Telephone cable wires are punched into this part, which stands on a circuit board beside a second one, 11.9 away centre to centre. Sizes are in mm from the middle of its foot.

- It offers four slots at 3.81 pitch for insulated solid wire, copper 0.40 to 0.64, used with a 110 impact tool that also trims the wire.
- Metal blades 0.4 thick enter from above. Each has a shank 1.5 wide with barbs 1.8 wide at height 5.6, and a head 2.7 wide from 7.4 to 11.9. The blade's cutting slot ends at 8.9, and wires must stop above that. The shank stands on the board, and a tail below it is soldered in.
- Each blow is 100 N downward.
- Up to height 1.9, other pieces stand 2.35 to either side of the middle. The one on the inner side must be held down by this part, over the front 3.3 of its length.
- Higher up, 3.8 is free on the outer side. Total height is at most 19.
- V-0 plastic; 2,000,000 a year, the same part for both sides.

Repeated blows call for a tough plastic, so the block is moulded in PC V0. Its halves part sideways and form the wire slots; cores from above and below form the blades' ways.

The foot is 4.5 wide and clears both neighbours. At height 1.9 the body widens to 6.2, and the shoulder this makes holds the inner neighbour down. Being symmetrical, one shape serves both sides.

Wire slots are 0.7 wide with their floor at 9.7, which is 0.8 above the end of the blade's cutting slot. A ledge 1.0 wide at that height, each side, is what the tool trims against. Tall pointed posts, to 16.4, part the wires of two neighbouring slots; the others end at 15.2, with funnelled edges.

Each blade drops into a well 1.05 x 2.9, whose ends back its jaws. Below is a slit 0.45 x 1.6: the barbs bite 0.1 each side, and the head seats on its top, which ties the block to the board. The sides have a waist, and there is an arch under each slot.

The part in FreeCAD (millimetres):

```python
"""Terminal block. Origin: the middle of its foot."""

import math

import FreeCAD as App
import Part
from FreeCAD import Vector

DRAFT = 0.5
HEEL_H = 1.9
SLOT_PITCH, SLOTS, WIRE_SLOT = 3.81, 4, 0.7
BLOCK_L = SLOTS * SLOT_PITCH
BLOCK_W = 6.2
POST_W = 4.2
FOOT_W, FOOT_H = 4.5, HEEL_H  # clears the neighbours on both sides; HEEL_H is the height of the inner one
HIP_Z, WAIST_Z, LEDGE_Z0, LEDGE_Z1 = 5.9, 7.3, 8.4, 9.7
FUNNEL_Z, FUNNEL, LOW_Z, TALL_Z, POST_R = 13.7, 0.8, 15.2, 16.4, 0.5
BEVEL_X, BEVEL_Y, PEAK_L = 0.6, 0.25, 0.8
BUMP_R, BUMP_H, BUMP_Z = 0.7, 0.3, 12.4
ARCH_L, ARCH_Z = 1.7, 3.1  # a little narrow, for end legs that fill
WELL_W, WELL_L = 1.05, 2.9  # takes the punch-down tool's blade; its ends back up the jaws
GRIP_W, GRIP_L, GRIP_Z0, GRIP_Z1, GRIP_LEAD = 0.45, 1.6, 4.6, 7.4, 0.5  # the slit that a blade's barbs bite into


def flat_face(points):
    """The flat face within a closed outline."""
    return Part.Face(Part.makePolygon(points + points[:1]))


def prism(points, direction):
    """The solid swept by a closed outline."""
    return flat_face(points).extrude(direction)


def flat_sided(outlines):
    """The solid through a stack of outlines, with a flat face between each pair of matching edges."""
    faces = [flat_face(outlines[0]), flat_face(outlines[-1])]
    for low, high in zip(outlines, outlines[1:]):
        for i in range(len(low)):
            faces.append(flat_face([low[i - 1], low[i], high[i], high[i - 1]]))
    return Part.makeSolid(Part.makeShell(faces))


def drafted_well(z_open, z_end):
    """A rectangular well that narrows from its mouth to its end."""
    outlines = []
    for z in (z_open, z_end):
        inset = abs(z - z_open) * math.tan(math.radians(DRAFT))
        x, y = WELL_W / 2 - inset, WELL_L / 2 - inset
        outlines.append([Vector(-x, -y, z), Vector(x, -y, z), Vector(x, y, z), Vector(-x, y, z)])
    return flat_sided(outlines)


def blade_wells():
    """The four ways for the blades through a terminal block: wide from both ends, a slit between."""
    upper = drafted_well(TALL_Z, GRIP_Z1)
    lower = drafted_well(0, GRIP_Z0)
    slit = Part.makeBox(GRIP_W, GRIP_L, GRIP_Z1 - GRIP_Z0, Vector(-GRIP_W / 2, -GRIP_L / 2, GRIP_Z0))

    lead_w = GRIP_W - GRIP_LEAD / math.tan(math.radians(60))
    lead_in = prism(
        [Vector(x, -GRIP_L / 2, z) for x, z in (
            (-GRIP_W, GRIP_Z1), (-lead_w, GRIP_Z1 - GRIP_LEAD), (lead_w, GRIP_Z1 - GRIP_LEAD), (GRIP_W, GRIP_Z1))],
        Vector(0, GRIP_L, 0),
    )
    well = upper.multiFuse([slit, lower, lead_in]).removeSplitter()
    return [well.translated(Vector(0, (i - (SLOTS - 1) / 2) * SLOT_PITCH, 0)) for i in range(SLOTS)]


def top_edges_along_y(shape, z):
    """The edges at height z that run along Y."""
    edges = []
    for edge in shape.Edges:
        ends = [v.Point for v in edge.Vertexes]
        if len(ends) == 2 and all(abs(p.z - z) < 1e-5 for p in ends) and abs(ends[0].x - ends[1].x) < 1e-5:
            edges.append(edge)
    return edges


body, post, half = BLOCK_W / 2, POST_W / 2, (SLOT_PITCH - WIRE_SLOT) / 2

# Body with its waist, and the row of low posts
section = [(FOOT_W / 2, 0), (FOOT_W / 2, FOOT_H), (body, FOOT_H), (body, HIP_Z), (post, WAIST_Z),
           (body, LEDGE_Z0), (body, LEDGE_Z1), (post, LEDGE_Z1), (post, LOW_Z)]
section += [(-x, z) for x, z in reversed(section)]
terminal = prism([Vector(x, -BLOCK_L / 2, z) for x, z in section], Vector(0, BLOCK_L, 0))
terminal = terminal.makeFillet(POST_R, top_edges_along_y(terminal, LOW_Z))

# Room for each pair of slots, funnelled at the top, and an arch under each slot
reach = SLOT_PITCH - half
room = prism(
    [Vector(-body, y, z) for y, z in (
        (-reach, LEDGE_Z1), (reach, LEDGE_Z1), (reach, FUNNEL_Z), (reach + FUNNEL, LOW_Z),
        (-reach - FUNNEL, LOW_Z), (-reach, FUNNEL_Z))],
    Vector(BLOCK_W, 0, 0),
)
arches = [
    Part.makeBox(BLOCK_W, ARCH_L, ARCH_Z, Vector(-body, (i - (SLOTS - 1) / 2) * SLOT_PITCH - ARCH_L / 2, 0))
    for i in range(SLOTS)
]
for y in (-SLOT_PITCH, SLOT_PITCH):
    terminal = terminal.cut(room.translated(Vector(0, y, 0)))
terminal = terminal.cut(arches).removeSplitter()

# A tall post splits each pair of wires, and has a bump each side
outlines = []
for z, y in ((LEDGE_Z1, half), (FUNNEL_Z, half), (TALL_Z, PEAK_L / 2)):
    side = [(post - BEVEL_X, -y), (post, BEVEL_Y - y), (post, y - BEVEL_Y), (post - BEVEL_X, y)]
    points = side + [(-px, py) for px, py in reversed(side)]
    outlines.append([Vector(px, py, z) for px, py in points])
bumps = [
    Part.makeSphere(BUMP_R, Vector(side * (post + BUMP_H - BUMP_R), 0, BUMP_Z), Vector(1, 0, 0))
    for side in (-1, 1)
]
tall = flat_sided(outlines).removeSplitter()
tall = tall.makeFillet(POST_R, top_edges_along_y(tall, TALL_Z)).multiFuse(bumps)
for y in (-SLOT_PITCH, SLOT_PITCH):
    terminal = terminal.fuse(tall.translated(Vector(0, y, 0)))
terminal = terminal.cut(blade_wells())

result = terminal.removeSplitter()
Part.show(result)
```
